Please design the closing half of a grease-filled gear case for a skate that people must be able to lift, so weight counts. Datum: the idler axis on the steel gear plate's face; y along, z up, x outward.

The gears need 36 of depth. Tip diameters are 100.2 at y = ±84, 79.8 at the datum, and 61.8 at y = −156.4, z = 19.4. The two large gears have hubs that leave the case through 85 × 100 × 9 shaft seals. The 40 mm idler pin reaches x = 47 and needs support, 13 kN at peak. So does the pinion, through a closed needle bearing, 47 × 16, with 14 kN. A 10 mm dowel stands in the plate at y = −203.4, z = 19.4.

Wheels turn at x = 53. Frame ribs, 20 thick, pass at y = ±30, z = 42.5 and above. The floor is at z = −67.5. Grease must be refilled without bursting the seals. We build 600 a year.

Weight points to aluminium, and the accurate bores to milling from plate: joint face, gear room and bores in one set-up.

The cover is 51 thick, 36 of room and 15 of lid, which leaves 2 to the wheels. Four overlapping round pockets follow the gears with 1.2 of clearance. The wall is 6.2 round the large gears. Notches for the ribs thin it to 3.3 beside the idler; that is the weakest part of the joint.

The lid holds both seals, a 12 deep bore for the idler pin and a 14 deep seat for the pinion bearing. 14 kN on 47 × 14 is 21 MPa. Warm aluminium loosens its grip on a steel cup, so a 1 mm lip stops the bearing from creeping out against the wheel.

Idler pin and dowel locate the cover. Five M8 threads, 23 deep, take screws from the plate, and two counterbored holes take long screws at the pinion. Two M6 holes serve a grease nipple and a relief valve.

The part in CadQuery (millimetres):

```python
"""Gear cover. x runs along, y up from the floor and z outward from the joint face: the brief's y, z + 67.5 and x."""

from math import cos, radians, sin, tan
import cadquery as cq

RIB_Y = 30
LEAD = 0.5  # lead-in chamfer of bores and spigots
WHEEL_D = 135
AXLE_Z = WHEEL_D / 2
MODULE = 3
SHIFT = 0.3
GEAR_TEETH, PINION_TEETH, IDLER_TEETH = 32, 18, 24
GEAR_TIP, PINION_TIP, IDLER_TIP = (MODULE * (teeth + 2 + 2 * shift) for teeth, shift in ((GEAR_TEETH, -SHIFT), (PINION_TEETH, SHIFT), (IDLER_TEETH, SHIFT)))
AXLE_Y = MODULE * (GEAR_TEETH + IDLER_TEETH) / 2
PINION_REACH, PINION_RISE = MODULE * (GEAR_TEETH + PINION_TEETH) / 2, 15
MOTOR_Y = -AXLE_Y - PINION_REACH * cos(radians(PINION_RISE))
MOTOR_Z = AXLE_Z + PINION_REACH * sin(radians(PINION_RISE))
SLIP = 0.03
PRESS = 0.03
CASE_ROOM = 36
CASE_LID = 15
TIP_ROOM = 1.2
CASE_WALL = 6.2
CASE_TOP = 126
CASE_END = 58
CASE_CORNER = 16
CASE_R = round(GEAR_TIP / 2 + TIP_ROOM + CASE_WALL, 1)  # round an axle
NOTCH_W, NOTCH_Z, NOTCH_R = 34, 107, 9.5  # where a rib crosses the case
LIP_T, LIP_BORE, CUP_PRESS = 1, 42, 0.04  # the cover's lip keeps the pinion's closed cup off the wheel; the cup's seat is R6, as light metal asks
SEAL_BORE, SEAL_D, SEAL_W = 85, 100, 9
DRAWN_CUP_D = 47
NEEDLE_BORE = 40
IDLER_SUNK = 12
DOWEL_D, DOWEL_L, END_SCREW_R, END_SCREW_SUNK = 10, 24, 47, 13
PITCH = {3: 0.5, 4: 0.7, 5: 0.8, 6: 1, 8: 1.25, 10: 1.5}
TAP_DRILL = {4: 3.3, 5: 4.2, 6: 5, 8: 6.8, 10: 8.5}
CLEAR = {3: 3.4, 4: 4.5, 5: 5.5, 6: 6.6, 8: 9, 10: 10.5}
COUNTERBORE_M8 = 14
THREAD_DEPTH = {"cover": 11, "ring": 8, "bar": 18, "gearbox": 18, "case": 23, "puller": 12, "clip": 11}
AXLES = [(-AXLE_Y, AXLE_Z), (AXLE_Y, AXLE_Z)]
IDLER_AT, PINION_AT = (0, AXLE_Z), (MOTOR_Y, MOTOR_Z)
CASE_SCREWS = [(0, 117), (33, 24), (-33, 24), (128, 112), (128, 23)]
NIPPLE_AT, VENT_AT = (0, 34), (0, 101)
END_SCREWS = [(MOTOR_Y, MOTOR_Z + i * END_SCREW_R) for i in (1, -1)]
DOWEL_AT = (MOTOR_Y - END_SCREW_R, MOTOR_Z)
POCKETS = [*[(at, GEAR_TIP + 2 * TIP_ROOM) for at in AXLES], (IDLER_AT, IDLER_TIP + 2 * TIP_ROOM), (PINION_AT, PINION_TIP + 2 * TIP_ROOM)]


def drill_depth(d, depth):
    """How far the full diameter of the tap drill goes for a blind thread."""
    return round(depth + 3 * PITCH[d])


def turned(origin, points):
    """A solid turned about the z axis through origin, from (radius, height) points."""
    return cq.Workplane("XZ", origin=origin).polyline(points).close().revolve(360, (0, 0), (0, 1))


def tapped(body, at, d, depth):
    """Cuts a blind tapped hole into the joint face of the body."""
    r, deep = TAP_DRILL[d] / 2, drill_depth(d, depth)
    section = [(0, 0), (0, deep + r / tan(radians(59))), (r, deep), (r, depth), (d / 2, depth), (d / 2, 0)]
    return body.cut(turned((*at, 0), section))


def rounded(corners):
    """A polygon of (x, y, radius) corners, as a sketch."""
    points = [corner[:2] for corner in corners]
    outline = cq.Sketch().polygon([*points, points[0]])
    for x, y, radius in corners:
        outline = outline.reset().vertices(cq.selectors.NearestToPointSelector((x, y, 0))).fillet(radius)
    return outline.reset()


def gear_cover_outline():
    front, rear, top, bottom = MOTOR_Y - CASE_END, AXLE_Y + CASE_R, MOTOR_Z + CASE_END, AXLE_Z - CASE_R
    outer, inner = RIB_Y + NOTCH_W / 2, RIB_Y - NOTCH_W / 2
    notches = [(outer, CASE_TOP, 4), (outer, NOTCH_Z, NOTCH_R), (inner, NOTCH_Z, NOTCH_R), (inner, CASE_TOP, 4)]
    return rounded([(-rear, bottom, CASE_CORNER), (rear, bottom, CASE_CORNER), (rear, CASE_TOP, 12), *notches, *[(-y, z, r) for y, z, r in notches[::-1]],
                    (-110, CASE_TOP, 30), (-140, top, 20), (front, top, 30), (front, 40, 30)])


COVER_H, DOWEL_DEPTH = CASE_ROOM + CASE_LID, DOWEL_L / 2 + 2
COVER_BORES = [*[(at, SEAL_D - PRESS, SEAL_W) for at in AXLES], (IDLER_AT, NEEDLE_BORE, IDLER_SUNK), (PINION_AT, DRAWN_CUP_D - CUP_PRESS, CASE_LID - LIP_T)]  # place, size, depth in the lid

cover = cq.Workplane("XY").placeSketch(gear_cover_outline()).extrude(COVER_H)
for at, d in POCKETS:
    cover = cover.cut(cq.Workplane("XY").moveTo(*at).circle(d / 2).extrude(CASE_ROOM))
for at, d, depth in COVER_BORES:
    bore = [(0, 0), (d / 2 + LEAD, 0), (d / 2, LEAD), (d / 2, depth), (0, depth)]
    cover = cover.cut(turned((*at, CASE_ROOM), bore))
cover = (
    cover.faces(">Z").workplane(origin=(0, 0, COVER_H))
    .pushPoints(AXLES).hole(SEAL_BORE + 1)
    .pushPoints([PINION_AT]).hole(LIP_BORE)
    .pushPoints(END_SCREWS).cboreHole(CLEAR[8], COUNTERBORE_M8, END_SCREW_SUNK)
    .pushPoints([NIPPLE_AT, VENT_AT]).hole(6)
)
cover = cover.cut(cq.Workplane("XY").moveTo(*DOWEL_AT).circle((DOWEL_D + SLIP) / 2).extrude(DOWEL_DEPTH))
for at in CASE_SCREWS:
    cover = tapped(cover, at, 8, THREAD_DEPTH["case"])

result = cover
```
